- Holds a small servo motor in a robot's forearm and lets its toothed belt be tensioned.
- Datum: the motor's axis in the plane of its flange; x along the belt.
- Motor: 60 mm square flange, pilot 50 mm across and 3 high, four 4.5 mm holes on a 70 mm circle. It hangs through an opening 66 mm wide.
- Seat: level with the datum, beside that opening, with M4 threads at x ±22, y ±41. The recess ends at y ±50.
- The motor must shift by 2 mm either way along x.
- The pulley starts 10 mm above the datum.
- Both strands of the belt together pull with up to 240 N.
- Two in each robot, 400 a year.

A flat plate bridges the opening, with the motor below and the belt above. It is 66 × 96 mm and 6 mm thick, in 6061-T6. Six millimetres give the M4 motor screws 1.5 diameters of thread and swallow the 3 mm pilot, and still leave 4 mm under the pulley.

The motor is screwed on from its own side, through its flange into the plate. The seat screws stay free for tensioning. They pass slots of 4.5 × 8.5 mm along the belt, which allow the 2 mm each way. Four clamped M4 screws hold 240 N by friction many times over.

The outline is laser cut. The 50 mm bore is finished on the mill, as it centres the motor, and so are the slots and threads. A 0.5 mm chamfer leads the pilot in. Tumbling and anodising finish it.

CAD program (CadQuery, mm):

```python
"""Motor plate."""

import cadquery as cq

PILOT_D, BOLT_CIRCLE, BOLT = 50, 70, 4
MOTOR_PLATE_T = 6

result = (
    cq.Workplane("XY")
    .box(66, 96, MOTOR_PLATE_T, centered=(True, True, False))
    .edges("|Z")
    .fillet(5)
    .faces(">Z")
    .workplane(origin=(0, 0, 0))
    .hole(PILOT_D)
    .faces("<Z")
    .edges(cq.selectors.RadiusNthSelector(-1))
    .chamfer(0.5)
    .faces(">Z")
    .workplane(origin=(0, 0, 0))
    .polarArray(BOLT_CIRCLE / 2, 45, 360, 4)
    .hole(BOLT)
    .faces(">Z")
    .workplane(origin=(0, 0, 0))
    .rarray(44, 82, 2, 2)
    .slot2D(8.5, 4.5)  # slots, to tension the belt
    .cutThruAll()
)
```
